A finger presses this lever straight down 2.6 mm to unlock a fan module, and a spring returns it. Taking the centre of the steel plate behind it as datum (x right, y up, z toward the hand), it runs in two guides 3.4 mm wide at x 0, z 0 to 11, which reach from y ±12.8 to y ±18.3; in front of them, at z 11 to 12.5, stand stop faces at y ±12.8. A handle's side lies at x −1.9, the top of a finger rest, which starts at z 12.5, at y −9.4 and a pad's back at z 28.7. It carries a 0.8 mm steel pawl in the plane x 0, whose foot starts at y 9 and has two 1.5 mm holes at z 3.6, y 11.2 and 15, and which passes on 100 N toward the plate; the spring, 3.1 mm across with a 2.3 mm bore, stands at z 7 from y −18.25, is 11.3 long at rest and pushes with 3.7 to 6.3 N. We need 50,000 a year in flame class V-0.

Pawl and lever must move as one without play, so PC-ABS V0 is moulded over the pawl. It flows through the two holes and leaves 1.1 mm of plastic on each side of the steel. The mould parts in the pawl's plane.

A 3 mm fin runs in the guides. Its shoulders lie at y 12.8 and −10.2, so the stop faces themselves set the 2.6 mm of travel. The fin's back stands 0.25 mm off the plate, which takes the pawl's load after that small shift.

The finger part is 14 mm high, 8.7 wide and reaches z 28.2, half a millimetre short of the pad. It is hollow from the right with 1.3 mm walls, so it doesn't sink in the mould. Fully pressed, it stays 0.3 mm above the finger rest.

The lower tongue is forked round the spring, and a 2.1 mm spigot, 4 long, keeps the coil in place during assembly.

The part in FreeCAD (millimetres):

```python
"""Latch lever. Moulded over the pawl. The fin's shoulders meet the stop faces, its tongues run in the guides, and its back on the steel plate. The lower tongue is forked round the spring."""

import math
import FreeCAD as App
import Part
from FreeCAD import Vector

DRAFT = 0.6
BEZEL_L = 12.5
LIP_T = 1.5
LIP_H = 39.8
HEADER_Y = 12.8
HANDLE_END = 28.7
SLOT_L = 5.9
GUIDE_Y = 18.3
LEVER_W, LEVER_H, LEVER_Y, LEVER_WALL, FIN_T, EJECTOR_PAD = 8.7, 14, 0.5, 1.3, 3, (0.9, 2.2)
PAWL_T, PAWL_TIP, PAWL_FACE, PAWL_RAMP, PAWL_R = 0.8, 22.4, 4.3, 36, 0.4
TRAVEL, PLAY = 2.6, 0.25
PAWL_FOOT, ANCHOR_D, ANCHORS = 9, 1.5, ((3.6, 11.2), (3.6, 15))
SPRING_D = 3.1
SPRING_WIRE = 0.4
SPRING_Z = 7
SPRING_L = 11.3
SPRING_FOOT = 0.05 - GUIDE_Y  # on the guide's drafted floor
PARTING = BEZEL_L - LIP_T


def make_plate(points, thickness):
    """Plate with a (z, y) outline, centred on x = 0."""
    corners = [Vector(-thickness / 2, y, z) for z, y in points]
    return Part.Face(Part.makePolygon(corners + corners[:1])).extrude(Vector(thickness, 0, 0))


def rounded_wire(x, corners):
    """Closed wire through square (z, y, radius) corners."""
    points = [Vector(x, y, z) for z, y, r in corners]
    arcs, starts, ends = [], [], []
    for i, p in enumerate(points):
        r = corners[i][2]
        u = (points[i - 1] - p).normalize()
        v = (points[(i + 1) % len(points)] - p).normalize()
        starts.append(p + u * r)
        ends.append(p + v * r)
        if r > 0:
            middle_point = p + (u + v) * (r * (1 - math.sqrt(0.5)))
            arcs.append(Part.Arc(starts[-1], middle_point, ends[-1]).toShape())
        else:
            arcs.append(None)
    edges = []
    for i, arc in enumerate(arcs):
        edges.append(Part.LineSegment(ends[i - 1], starts[i]).toShape())
        if arc:
            edges.append(arc)
    return Part.Wire(edges)


def make_tapered(outline, x1, x2, taper):
    """Solid from x1 to x2 that narrows by the taper angle."""
    inset = abs(x2 - x1) * math.tan(math.radians(taper))
    return Part.makeLoft([rounded_wire(x1, outline(0)), rounded_wire(x2, outline(inset))], True, True)


def pawl_outline():
    """(z, y): a steep face toward the hand and a ramp toward the steel plate's side."""
    roof, front = LIP_H / 2 - 0.2, SLOT_L - PLAY
    ramp = PAWL_TIP - (PAWL_FACE - 0.6 - PLAY) * math.tan(math.radians(PAWL_RAMP))
    return [(1.5, PAWL_FOOT), (front, PAWL_FOOT), (front, roof), (PAWL_FACE, roof), (PAWL_FACE, PAWL_TIP), (PAWL_FACE - 0.6, PAWL_TIP),
            (PLAY, ramp), (PLAY, GUIDE_Y + 0.1), (1.5, GUIDE_Y + 0.1)]


def make_pawl():
    plate = make_plate(pawl_outline(), PAWL_T)
    plate = plate.makeFillet(PAWL_R, [e for e in plate.Edges if abs(e.CenterOfMass.x) < 0.001])
    for z, y in ANCHORS:
        plate = plate.cut(Part.makeCylinder(ANCHOR_D / 2, PAWL_T, Vector(-PAWL_T / 2, y, z), Vector(1, 0, 0)))
    return plate


nose, front, tongue = HANDLE_END - 0.5, BEZEL_L - 0.2, PARTING - PLAY
top, stop, bottom, seat = GUIDE_Y - 0.5, TRAVEL - HEADER_Y, TRAVEL + 0.5 - GUIDE_Y, SPRING_FOOT + SPRING_L
middle = (PLAY + nose) / 2


def side(inset):
    low, high = LEVER_Y - LEVER_H / 2 + inset, LEVER_Y + LEVER_H / 2 - inset
    return [(PLAY + inset, low, 0), (nose - inset, low, 2 - inset), (nose - inset, high, 2 - inset), (PLAY + inset, high, 0)]


fin = make_plate(
    [(PLAY, bottom), (tongue, bottom), (tongue, stop), (front, stop), (front, HEADER_Y), (tongue, HEADER_Y), (tongue, top), (PLAY, top)],
    FIN_T,
)
fin = fin.fuse(Part.Face(rounded_wire(-FIN_T / 2, side(0))).extrude(Vector(FIN_T, 0, 0))).removeSplitter()
corner = Vector(0, LEVER_Y + LEVER_H / 2, front)
fin = fin.makeFillet(1.5, [min(fin.Edges, key=lambda e: e.CenterOfMass.distanceToPoint(corner))])
fork = SPRING_D + 2 * PLAY
fin = fin.cut(Part.makeBox(FIN_T, SPRING_L, fork, Vector(-FIN_T / 2, SPRING_FOOT, SPRING_Z - fork / 2)))

lever = make_tapered(side, FIN_T / 2, LEVER_W - FIN_T / 2, DRAFT).fuse(fin).removeSplitter()
back_edges = [
    e for e in lever.Edges
    if e.CenterOfMass.x < -FIN_T / 2 + 0.001 and e.CenterOfMass.z > front + 0.1
]
lever = lever.makeFillet(0.5, back_edges)

# hollow side, with a pad in each corner
high, long = LEVER_H - 2 * LEVER_WALL, nose - PLAY - 2 * LEVER_WALL


def hollow(inset):
    z1, y2 = long / 2 - inset, high / 2 - inset
    z2, y1 = z1 - EJECTOR_PAD[1], y2 - EJECTOR_PAD[0]
    outer, inner = 0.4 - inset, 0.4 + inset
    corners = [
        (z1, y1, outer), (z2, y1, inner), (z2, y2, outer),
        (-z2, y2, outer), (-z2, y1, inner), (-z1, y1, outer),
        (-z1, -y1, outer), (-z2, -y1, inner), (-z2, -y2, outer),
        (z2, -y2, outer), (z2, -y1, inner), (z1, -y1, outer),
    ]
    return [(middle + z, LEVER_Y + y, r) for z, y, r in corners]


lever = lever.cut(make_tapered(hollow, LEVER_W - FIN_T / 2, 0.2, 1))

# spigot for the spring
spigot = Part.makeCylinder(SPRING_D / 2 - SPRING_WIRE - 0.1, 4, Vector(0, seat, SPRING_Z), Vector(0, -1, 0))
lever = lever.fuse(spigot).cut(make_pawl()).removeSplitter()

result = lever
Part.show(result)
```
